Background: a floor robot parks on its dock and charges through two contacts on its underside. Each contact needs one of these.

- Current: 1 A at 24 V, from a sprung pin that presses up from below and rubs at every docking.
- The pin may land up to 7.5 mm fore and aft and 9 mm sideways from the middle.
- The robot's plastic floor is 4 mm thick here. It has two slots, 6.3 mm long fore and aft and 1.04 mm wide, with centres 11 mm to each side of the middle.
- A wire must be soldered on inside the robot.
- The contact must stay tight in spite of knocks from door sills, and must not tarnish in a damp kitchen.
- 40,000 a year.

At 40,000 a year a progressive die pays, so the pad is stamped from 0.4 mm brass, which conducts, bends and solders well. Nickel plating protects the rubbing face.

The plate is 18 mm long and 23 mm wide over its bends. Its flat part reaches 9 mm fore and aft and 10.7 mm sideways, so the pin always lands on it.

Two legs, 6 mm wide, go up through the slots. Their ends are then folded outwards onto the inside of the floor, 3.2 mm beyond each leg. That clamps the pad without screws or glue, and a folded end is also the place for the wire.

Each leg has 6 × 0.4 = 2.4 mm² of section, so even one leg alone carries the 1 A at 0.4 A/mm². The plate's corners are rounded to 1.5 mm so that they don't catch.

The model, in CadQuery:

```python
"""Charging pad."""

import cadquery as cq

PLATE = 3
BELLY = 10
FLOOR = BELLY + PLATE
PAD_L = 18
PAD_W = 23
PAD_T = 0.4
PAD_SEAT = 9
PAD_LEG_W = 6

PAD_BEND, PAD_LEG = 0.4, 8

w, r, fold = PAD_W / 2, PAD_BEND, FLOOR - PAD_SEAT + PAD_T
tip = w - PAD_T + PAD_LEG - fold

plate = (
    cq.Workplane("XY")
    .box(PAD_L, 2 * (w - r - PAD_T), PAD_T, centered=(True, True, False))
    .edges("|Z")
    .fillet(1.5)
)

right = (
    cq.Workplane("YZ")
    .moveTo(0, 0)
    .lineTo(w - r - PAD_T, 0)
    .tangentArcPoint((w, r + PAD_T), relative=False)
    .lineTo(w, fold)
    .lineTo(tip, fold)
    .lineTo(tip, fold + PAD_T)
    .lineTo(w - PAD_T + 0.3, fold + PAD_T)
    .tangentArcPoint((w - PAD_T, fold + PAD_T - 0.3), relative=False)
    .lineTo(w - PAD_T, PAD_T + r)
    .tangentArcPoint((w - PAD_T - r, PAD_T), relative=False)
    .lineTo(0, PAD_T)
    .close()
    .extrude(PAD_LEG_W / 2, both=True)
)

result = plate.union(right).union(right.mirror("XZ"))
```
